A drone's landing legs are glass-epoxy tubes, 22 mm outside. We need a fitting that grips a leg anywhere along it, without drilling the tube, and holds the end of a brace or a boom strut.

The brace ends in a flat eye 4 mm thick for an M4 screw. The eye's centre is 23 mm from the leg's axis, and its inner face lies 7 mm to one side of the plane through that axis.

In a 1 m/s landing the brace pulls with 2,500 N, almost along the leg, so about 2,400 N tries to slide the fitting. It must be possible to shift and turn it during assembly until the brace lines up. Stones and wet grass are normal. Six per aircraft, 240 a year.

Sliding is the load to beat. A split ring drawn shut with force N grips with about 2π × 0.15 × N, so 2,400 N needs some 2,550 N from the screw. A well-tightened M4 gives about 4,000 N.

One M4 screw does both jobs. It passes the brace's eye, then a clearance hole in the near lug, and threads into the far one. Tightening it pins the eye and narrows the 2.5 mm slit, which must stay open: lugs that meet take force from the ring. Until then the collar must slide and turn freely. A bore of 22 mm, the tube's own size, would leave no play, so it is 22.1 mm; taking up that play narrows the slit by only 0.3 mm.

The ring is 28 mm outside, a 2.95 mm wall that bends enough to close, and 18 mm long, which spreads the grip over the laminate and stiffens the lugs. The lugs are 14 mm across together, which puts the eye's face at 7 mm, and reach 5 mm past the screw. Fillets of 3.2 mm join them to the ring.

The screw's pull on the lugs sets the length and the alloy. Its 4,000 N acts 9.15 mm from a lug's root, so 36.6 N·m would bend a section of 12 × 5.75 mm to some 550 MPa, and 6061-T6 yields at about 275. Even 2,550 N would give 350 MPa. With the collar 18 mm long the stress is 370 MPa, and 7075-T6 yields at about 500. It takes both: the short collar would yield in 7075-T6 too, and the long one in 6061-T6.

The whole outline is milled from 7075-T6 plate, then slit, drilled and tapped in a jig, and anodised.

The part in build123d (millimetres):

```python
"""Leg collar, of aluminium 7075-T6."""

import math
from build123d import *

LEG_D = 22
FITTING_D = 28
COLLAR_H = 18  # the lugs' roots need this length to bear the screw's pull
COLLAR_EYE = 23
COLLAR_LUG = 7
CLEAR = {3: 3.4, 4: 4.5, 5: 5.5, 6: 6.6}
X, Y, Z = Vector(1, 0, 0), Vector(0, 1, 0), Vector(0, 0, 1)


def at(point, out=Z, x=None):
    """A place whose z axis points out of the work."""
    out = Vector(out).normalized()
    x = Vector(x) if x is not None else (X if abs(out.X) < 0.9 else Y)
    return Plane(point, x_dir=x - out * x.dot(out), z_dir=out).location


def bore(mouth, d, depth):
    """A plain hole in the piece being built."""
    add(Solid.make_cylinder(d / 2, depth, Plane(mouth * Pos(0, 0, -depth))), mode=Mode.SUBTRACT)


def hollows(sketch):
    """The inside corners of a figure in its own plane."""
    face, steps = sketch.faces()[0], [Vector(math.cos(k * math.pi / 12 + 0.1), math.sin(k * math.pi / 12 + 0.1)) * 0.05 for k in range(24)]
    return [v for v in sketch.vertices() if sum(face.is_inside(Vector(v) + s) for s in steps) > 13]


with BuildPart() as collar:
    with BuildSketch() as plan:
        Circle(FITTING_D / 2)
        Rectangle(2 * COLLAR_LUG, COLLAR_EYE + 5, align=(Align.CENTER, Align.MIN))
        fillet(hollows(plan.sketch_local), 3.2)
        Circle((LEG_D + 0.1) / 2, mode=Mode.SUBTRACT)  # slides and turns on the leg until the screw is tightened
        Rectangle(2.5, 40, align=(Align.CENTER, Align.MIN), mode=Mode.SUBTRACT)
    extrude(amount=COLLAR_H / 2, both=True)
    bore(at((COLLAR_LUG, COLLAR_EYE, 0), X), CLEAR[4], COLLAR_LUG)
    bore(at((0, COLLAR_EYE, 0), X), 4, COLLAR_LUG)

result = collar.part
```
